The lid covers two water tanks in the top of a robot's docking station. Datum: floor, under the middle of the front; y runs back.
- It fills the top between fixed strips that end at y 47.6 and start at y 254.8. Total width 448, top at z 441, arched down by 2 at the sides. The strips are silver.
- Closed, it rests on side walls at z 436.3, about 432 apart.
- Tank lids reach z 425.1, their wire handles z 429.1.
- It opens by 95° about y 273, z 434, under the rear strip. Two pairs of saddles, centred at x ±110, have 5.3 holes and stand 30.8 apart.
- Between them, openings let something swing from y 248 to 278, down to z 407.
- Above these openings the rear strip's edge is notched, 31 wide, back to y 255.5. Its underside is hollowed there up to z 438.4, as far back as y 263.5; the roof of this hollow is the open lid's stop.
- Loads: 50 N on the closed lid with the tanks in; 15 N at the front edge when open.
- 200,000 a year.

The hinge line lies behind the seam and under the rear strip, so a straight arm would hit that strip. Two curved arms, 4.9 mm thick, hang down and swing round its edge at a radius of 19 mm. Each ends in a 5 mm peg, 38 mm long, that drops into its saddles.

At 15 N on the open lid each arm bends with about 1.5 N m. On a root of 30 × 4.3 mm that is 16 MPa, which suits tough PC-ABS. The arms' sides lean by 3° so that the mould's halves can close along them, and lid, arms and pegs come out of one injection mould. The top is painted silver to match the strips.

The skin is 2.8 mm thick. Ribs reach down to z 431.4, which leaves 2.3 mm above the handles. Under 50 N in the middle the lid sags by about 6 mm, until its ribs rest on the tank lids. With the tanks out it would bow far more.

CAD program (CadQuery, mm):

```python
"""Station lid."""

import math
import cadquery as cq

DRAFT = 0.6
SHUT_OFF = 3  # draft of faces along which a mould's halves close on each other
STATION_HIGH, CROWN, OVERHANG, TOP_UNDER, TOP_EDGE = 441, 2, 4, 436.4, 0.8
SIDE_X, SEAM_X, SEAM_Y = 220, 214, (48, 254)
MIDDLE_Y = sum(SEAM_Y) / 2
SIDE_BOW = ((SEAM_Y[1] - MIDDLE_Y) ** 2 + (SIDE_X - SEAM_X) ** 2) / (2 * (SIDE_X - SEAM_X))
SEAM_GAP, LID_Y = 0.8, SEAM_Y
HINGE_X = 110
HINGE_Y = 273
HINGE_Z = 434
HINGE_D = 5
HINGE_WIDE = 30


def tan(angle):
    return math.tan(math.radians(angle))


def polar(radius, angle):
    return radius * math.cos(math.radians(angle)), radius * math.sin(math.radians(angle))


SIDES = (1, -1)


def crown(down=0.0):
    """All under the top's slightly arched face."""
    half, top = SIDE_X + 10, STATION_HIGH - down
    drop = CROWN * (half / SIDE_X) ** 2
    return (
        cq.Workplane("XZ", origin=(0, 330, 0))
        .moveTo(-half, top - drop)
        .threePointArc((0, top), (half, top - drop))
        .lineTo(half, 380)
        .lineTo(-half, 380)
        .close()
        .extrude(350)
    )


def top_plate(front, back):
    high, long, middle = STATION_HIGH + 1 - TOP_UNDER, back - front, (front + back) / 2
    radius = SIDE_BOW + OVERHANG
    bow = cq.Workplane(
        obj=cq.Solid.makeCone(
            radius, radius - high * tan(1.5), high, cq.Vector(SIDE_BOW - SIDE_X, MIDDLE_Y, TOP_UNDER)
        )
    )
    plate = (
        cq.Workplane("XY", origin=(0, middle, TOP_UNDER))
        .rect(600, long)
        .extrude(high, taper=1.5)
        .intersect(bow)
        .intersect(bow.rotate((0, MIDDLE_Y, 0), (0, MIDDLE_Y, 1), 180))
        .intersect(crown())
    )
    plate = plate.faces(">Z").edges("<X or >X").fillet(TOP_EDGE)
    # The arched recess runs out into the underside before it reaches the sides
    recess = (
        cq.Workplane("XY", origin=(0, middle, TOP_UNDER - 1))
        .rect(600, long - 6)
        .extrude(STATION_HIGH - TOP_UNDER + 1, taper=4)
        .intersect(crown(2.5 + 0.3))
    )
    return plate.cut(recess)


def ribs(centres, wide, long, end):
    return (
        cq.Workplane("XY", origin=(0, 0, STATION_HIGH))
        .pushPoints(centres)
        .rect(wide, long)
        .extrude(end - STATION_HIGH, taper=DRAFT)
    )


def gooseneck(x):
    """The lid's hinge arm, seen along the hinge: it swings round the rear strip's edge."""
    edge = HINGE_Y - LID_Y[1] + SEAM_GAP / 2
    inner, outer, half = edge - 0.4, edge + 4.5, HINGE_D / 2 + 0.1
    inner_end = 270 - math.degrees(math.asin((half + 0.3) / inner))
    outer_end = 270 + math.degrees(math.asin((half + 0.3) / outer)) - 3

    def at(r, angle):
        y, z = polar(r, angle)
        return HINGE_Y + y, HINGE_Z + z

    return (
        cq.Workplane("YZ", origin=(x - HINGE_WIDE, 0, 0))
        .moveTo(*at(inner, 180))
        .lineTo(HINGE_Y - edge - 0.3, TOP_UNDER + 2.4)
        .lineTo(HINGE_Y - outer - 0.1, TOP_UNDER + 2.4)
        .lineTo(*at(outer, 180))
        .threePointArc(at(outer, 225), at(outer, outer_end))
        .lineTo(*at(half, 0))
        .lineTo(*at(half, 180))
        .lineTo(*at(inner, inner_end))
        .threePointArc(at(inner, 225), at(inner, 180))
        .close()
        .extrude(2 * HINGE_WIDE)
    )


def gooseneck_flanks(x):
    """The room between an arm's sides, which lean: the mould's halves close on each other in their planes."""
    top = TOP_UNDER + 3
    return (
        cq.Workplane("XY", origin=(x, HINGE_Y, top))
        .rect(HINGE_WIDE - 0.1 + 2 * (top - HINGE_Z) * tan(SHUT_OFF), 100)
        .extrude(HINGE_Z - 30 - top, taper=SHUT_OFF)
    )


lid = top_plate(LID_Y[0] + SEAM_GAP / 2, LID_Y[1] - SEAM_GAP / 2)

# Ribs, goosenecks and pegs
hinge_ribs = [side * (HINGE_X + dx) for side in SIDES for dx in (-12, 0, 12)]
rib_end = LID_Y[1] - 3
grid = (
    ribs([(0, y) for y in (70, 149, 228)], 2 * 188, 1.6, TOP_UNDER - 5)
    .union(ribs([(x, 149) for x in (-187, -62, 62, 187)], 1.6, 228 - 70, TOP_UNDER - 5))
    .union(ribs([(x, (228 + rib_end) / 2) for x in hinge_ribs], 1.6, rib_end - 228, TOP_UNDER - 4.6))
)
lid = lid.union(grid.intersect(crown(1.5)))

for side in SIDES:
    x = side * HINGE_X
    peg = (
        cq.Workplane("YZ", origin=(x - HINGE_WIDE / 2 - 4, HINGE_Y, HINGE_Z))
        .circle(HINGE_D / 2)
        .extrude(HINGE_WIDE + 8)
    )
    lid = lid.union(gooseneck(x).intersect(gooseneck_flanks(x))).union(peg)

result = lid
```
